One show quadcopter a year needs a main frame that looks and feels like a solid bar of chocolate, about 1.3 g/cm³, and stands in a 45 °C display case. Measured from its centre, it carries motors at (±152, ±152) mm, each pulling up with 10.5 N through four 5.5 mm hexagon spacers whose 13 mm feet are bedded from above, 12.4 mm along and across from the motor's axis on the diagonal; four more such feet stand at (±14, ±37). Legs with 9.9 mm pins, 7.5 mm long, and 25 mm collars are cemented in from below at (±72, ±72), and a rough landing can put 60 N upward and 30 N sideways on one leg, at the floor 88 mm below. Speed controllers 24 mm wide lie along the diagonals, and a 36 mm wide battery is strapped under the middle.

The frame must be solid, chocolate-heavy and safe at 45 °C. Brown PVC at 1.4 g/cm³ does that, and cement fuses it to the legs. A single cross is milled from plate from both sides, with no mould and no joint in the middle.

The arms are 38 mm wide, which leaves at least 3.2 mm beside each 6.4 mm spacer socket, below the rounded top edge. They are 18 mm deep: 13 mm of socket over a 5 mm floor. A rough landing bends an arm most, at the hub: (60 N x 52 mm + 30 N x 97 mm) / 1,950 mm³ = 3.1 N/mm², far below PVC's strength of about 50.

The hub is filled out to 98 mm across its flats, so the four middle sockets have material round them and the straps have a broad seat. Arm roots have 10 mm radii. Edges are rounded 5 mm below and 3 mm above, for the look of a moulded bar. The leg sockets are 10 mm wide and 8 mm deep, a little larger than the pins, to leave room for cement.

CAD program (CadQuery, mm):

```python
"""Frame."""

import math
import cadquery as cq

LEAD_IN = 0.3
ARM_ANGLES = (225, 315, 45, 135)  # rotors 1 to 4
MOTOR_R = 215
ARM_L, ARM_W, FRAME_T = 237, 38, 18
HUB_FLATS = 98
TIP_R, ROOT_R, UNDER_R, TOP_R = 11, 10, 5, 3
POST_XY = 72
FRAME_SOCKET_D, FRAME_SOCKET_H = 10, 8
FOOT_L = 13
FOOT_SOCKET_D = 6.4
PLATE_PCD = 35
STACK_X, STACK_Y = 14, 37
STACK_HOLES = [(a * STACK_X, b * STACK_Y) for a in (1, -1) for b in (1, -1)]


def polar(radius, angle):
    return radius * math.cos(math.radians(angle)), radius * math.sin(math.radians(angle))


SPACER_HOLES = [polar(PLATE_PCD / 2, 90 * k) for k in range(4)]
MOTOR_AXES = [polar(MOTOR_R, a) for a in ARM_ANGLES]
FOOT_HOLES = [(x + u, y + v) for x, y in MOTOR_AXES for u, v in SPACER_HOLES] + STACK_HOLES
POSTS = [(a * POST_XY, b * POST_XY) for a in (1, -1) for b in (1, -1)]


def frame_outline():
    """Corners of the four arms, joined by the flats of the hub."""
    web = (HUB_FLATS - ARM_W * math.sqrt(2)) / 2
    root = (HUB_FLATS / 2 + web) / math.sqrt(2)  # where an arm's side meets the hub flat
    arm = [(root, -ARM_W / 2), (ARM_L, -ARM_W / 2), (ARM_L, ARM_W / 2), (root, ARM_W / 2)]
    points = []
    for angle in ARM_ANGLES:
        c, s = polar(1, angle)
        points += [(x * c - y * s, x * s + y * c) for x, y in arm]
    return points


def make_frame():
    sockets = cq.Workplane("XY").pushPoints(POSTS).circle(FRAME_SOCKET_D / 2).extrude(FRAME_SOCKET_H)
    return (
        cq.Workplane("XY")
        .polyline(frame_outline())
        .close()
        .extrude(FRAME_T)
        .edges("|Z")
        .filter(lambda e: math.hypot(e.Center().x, e.Center().y) > ARM_L)
        .fillet(TIP_R)
        .edges("|Z")
        .filter(lambda e: math.hypot(e.Center().x, e.Center().y) < HUB_FLATS)
        .fillet(ROOT_R)
        .faces("<Z")
        .edges()
        .fillet(UNDER_R)
        .faces(">Z")
        .edges()
        .fillet(TOP_R)
        .cut(sockets)
        .faces(">Z")
        .workplane(origin=(0, 0, FRAME_T))
        .pushPoints(FOOT_HOLES)
        .cskHole(FOOT_SOCKET_D, FOOT_SOCKET_D + 2 * LEAD_IN, 90, depth=FOOT_L)
    )


result = make_frame()
```
